- Four of these stand between a heating plate at up to 100 °C and an aluminium carrier with greased ball bearings. They should pass as little heat as possible.
- Datum: the carrier's top face. The heating plate's underside is at 13.
- A steel clamp plate, underside at 8, presses a sponge-backed heater upward. It has an 8.6 mm hole at each spacer and must be held at that height; the heater's own hole is 10.
- An M4 screw runs through each spacer from plate to carrier and clamps the stack.
- About 1 kg above them is shaken at 44 m/s², some 11 N sideways on each.
- 6,000 a year.

This piece is squeezed by a screw at 100 °C for years, so it needs a plastic that barely creeps when hot. PPS with 40% glass does that and still insulates: through the 8 mm high base and 5 mm of neck, 35 mm² in section, each spacer passes about 0.1 W at a difference of 75 K. The stainless screw inside passes several times as much, so a thinner neck would gain little.

One stepped shape does both jobs. The base, 11 across at the step, ends in a shoulder at 8 that carries the clamp plate. The 8 mm neck passes through the plate's 8.6 hole and carries the heating plate at 13. Both heights come from the same moulding, so the heater's squeeze doesn't depend on stacked washers.

The bore is 4.4 at the top. It widens downward with 0.5° of draft and the outside with 1°, so a single core pin forms it. At 6,000 a year a small mould pays.

The part in FreeCAD (millimetres):

```python
"""Insulating spacer."""

from math import radians, tan
import FreeCAD as App
import Part
from FreeCAD import Vector

DRAFT = 1
SHEET = 1.5
CARRIER_Z, CARRIER_T = 93, 9
SPACER = (11, 13)
NECK = 8
HEATER_T = 3.5
PLATE_Z = CARRIER_Z + CARRIER_T + SPACER[1]
CLAMP_Z = PLATE_Z - HEATER_T - SHEET


def peg(d, z0, z1, angle=DRAFT):
    """A round boss or core pin, d across at z1, that widens toward z0."""
    h = z1 - z0
    return Part.makeCone(d / 2 + h * tan(radians(angle)), d / 2, h, Vector(0, 0, z0))


shoulder = CLAMP_Z - CARRIER_Z - CARRIER_T
p = peg(SPACER[0], 0, shoulder).fuse(peg(NECK, shoulder, SPACER[1])).removeSplitter()
p = p.cut(peg(4.4, 0, SPACER[1], 0.5))

result = p
Part.show(result)
```
